Each pole of a motor contactor is closed by a floating conductor that joins two fixed contacts. It carries 16 A continuously and 115 A for some seconds at a start. Two silver-alloy discs, 7 mm across, are brazed under it, 11 mm either side of the centre. It rides across a moving plastic post 8 mm thick, in a window that is 7.4 mm wide where the part works and 10.5 mm wide higher up, where it goes in. A spring, 6 mm outside and 4.8 mm inside, presses on its centre with up to 9.8 N and must not wander; the part rises 2 mm against it. Arc plates leave a space 14.4 mm wide and 34 mm long. Sixty thousand are needed a year.

Copper keeps the part cool, and a flat stamping suits 60,000 a year. It is 2 mm thick, 10 mm wide and 30 mm long, so each disc lies wholly on metal and the ends stay 2 mm off the arc plates. Silver plating, unlike tin, bears the heat of brazing.

The middle is cut in to a waist 7 mm wide and 8.4 mm long. The bridge enters through the window's wide top and drops until the waist sits in the narrow part. The shoulders then hold it endways with 0.2 mm a side, yet it can still tilt to meet both contacts.

A 4 mm peg, half sheared 1 mm up from the sheet, keeps the spring central without another piece. At the peg about 10 mm² of copper is left, which is 1.6 A/mm² at 16 A. Bending under the spring, with 22 mm between the discs, stays below 30 MPa.

The part in CadQuery (millimetres):

```python
"""Bridge."""

import cadquery as cq

POST_L = 8
BRIDGE_T = 2
BRIDGE_W = 10
BRIDGE_L = 30
WAIST = 7
SPRING_PEG = 4

NOTCH = POST_L / 2 + 0.2
t = BRIDGE_T

bridge = cq.Workplane("XY").rect(BRIDGE_W, BRIDGE_L).extrude(t).edges("|Z").fillet(2)

notches = (
    cq.Workplane("XY")
    .pushPoints([(-BRIDGE_W / 2, 0), (BRIDGE_W / 2, 0)])
    .rect(BRIDGE_W - WAIST, 2 * NOTCH)
    .extrude(t)
)
bridge = (
    bridge.cut(notches)
    .edges("|Z")
    .edges(cq.selectors.BoxSelector((-BRIDGE_W, -NOTCH - 1, -1), (BRIDGE_W, NOTCH + 1, t + 1)))
    .fillet(0.5)
)

# half-sheared peg for the spring
peg = cq.Workplane("XY").workplane(offset=t).circle(SPRING_PEG / 2).extrude(t / 2)
recess = cq.Workplane("XY").circle(SPRING_PEG / 2).extrude(t / 2)

result = bridge.union(peg).cut(recess)
```
